This closes one end of a welded machine cabinet. The opening is 820 mm wide and 544 mm high, framed by 40 mm square steel tubes whose edges are rounded to 4 mm. The outside should finish flush with the tubes. The cabinet's floor, a 1.5 mm sheet, lies on the lower tube and covers the inner 15 mm of its width. Apart from that and the cable tray named below, nothing inside the cabinet needs the 40 mm depth of the frame at this place.

The panel never comes off, since doors and a hatch give access. It should help to keep the frame square, because a beam speeds up and brakes on the table above all day. On one end of the machine a hook with a half-kilogram hand control gets welded to the outside, and a light cable tray to the inside. The cabinet is powder-coated after welding. The workshop is dry but full of lint. We need 120 a year.

A permanent panel in a welded steel frame can be thin steel, as long as its edges are stiff. I use 1.2 mm DC01, laser-cut and folded on all four sides into a shallow pan of 818.5 x 542.5 mm. It fills the opening but for 0.75 mm on each side, and its face lies flush with the tubes. A welded frame easily comes out a millimetre small, and a pan of the full 820 x 544 mm would then not go in. This one still has half a millimetre to spare there, and the weld bridges the gap.

The edges turn in by 20 mm, which at the bottom ends 5 mm short of the floor sheet. The tube's rounding takes up the first 4 mm, so about 16 mm of flange lies along flat tube, where it can be welded. Held on all four sides, the sheet braces the frame against leaning, which a screwed or hinged panel would do less well.

The corners stay open by a small square notch. The folds can then be made one after another without the flanges meeting, and no corner needs welding. There are no holes: hook and tray are welded on, and the same panel serves both ends of the cabinet.

The model, in build123d:

```python
"""Side panel."""

from build123d import *

X, Y, Z = Vector(1, 0, 0), Vector(0, 1, 0), Vector(0, 0, 1)
SIDES = (-1, 1)


def span(half):
    return (-half, half)


DEPTH = 900
BASE_Z = 100
TABLE_Z = 730
TUBE = 40
TABLE_T = 6
PANEL_T = 1.2
PANEL_DEPTH = 20
PANEL_PLAY = 0.75  # on each side, as a welded frame may come out a millimetre small
FRAME_TOP = TABLE_Z - TABLE_T
POST_L = FRAME_TOP - BASE_Z
OPEN_D = DEPTH - 2 * TUBE
OPEN_H = POST_L - 2 * TUBE


def block(x, y, z, mode=Mode.ADD):
    """A box between two x, two y and two z."""
    with Locations((min(x), min(y), min(z))):
        Box(abs(x[1] - x[0]), abs(y[1] - y[0]), abs(z[1] - z[0]), align=Align.MIN, mode=mode)


def outline(points):
    """A face through corner points; a third number rounds that corner."""
    face = Face(Wire.make_polygon([p[:2] for p in points]))
    for radius in {p[2] for p in points if len(p) > 2 and p[2]}:
        spots = [Vector(p[:2]) for p in points if len(p) > 2 and p[2] == radius]
        face = face.fillet_2d(radius, [v for v in face.vertices() if any((Vector(v) - s).length < 1e-6 for s in spots)])
    return face if face.normal_at().Z > 0 else -face


def folded(points, t, radius=None):
    """The section of a folded sheet: one face runs through the points, and the metal lies to its left."""
    radius, points = radius or t, [Vector(p) for p in points]
    ways = [(b - a).normalized() for a, b in zip(points, points[1:])]
    near, far = [], []
    for p, a, b in zip(points, [ways[0], *ways], [*ways, ways[-1]]):
        q, turn = p + Z.cross(a + b) * (t / (1 + a.dot(b))), a.cross(b).Z
        radii = (0, 0) if abs(turn) < 1e-6 else (radius + t, radius) if turn > 0 else (radius, radius + t)
        near.append((p.X, p.Y, radii[0]))
        far.append((q.X, q.Y, radii[1]))
    return outline(near + far[::-1])


def flange(start, end, out, up, t, height, lip=0):
    """Folds a flange up from an edge of a sheet's outer face; the edge lies two thicknesses inside the flange's outer face."""
    start, run = Vector(start), Vector(end) - Vector(start)
    plane = Plane(origin=start, x_dir=out, z_dir=Vector(out).cross(up))
    extrude(plane * folded([(-t, 0), (2 * t, 0), (2 * t, height), *[(2 * t - lip, height)] * bool(lip)], t), run.length, dir=run.normalized())


def pan(width, height, t, depth, lip=0):
    """A panel on z = 0 with all four edges folded up, and open corners; the edge at -x may have a lip turned in."""
    a, b = width / 2 - 2 * t, height / 2 - 2 * t
    block(span(a), span(b), (0, t))
    for s in SIDES:
        flange((s * a, -b, 0), (s * a, b, 0), s * X, Z, t, depth, lip * (s < 0))
        flange((-a, s * b, 0), (a, s * b, 0), s * Y, Z, t, depth)


with BuildPart() as panel:
    pan(OPEN_D - 2 * PANEL_PLAY, OPEN_H - 2 * PANEL_PLAY, PANEL_T, PANEL_DEPTH)

result = panel.part
```
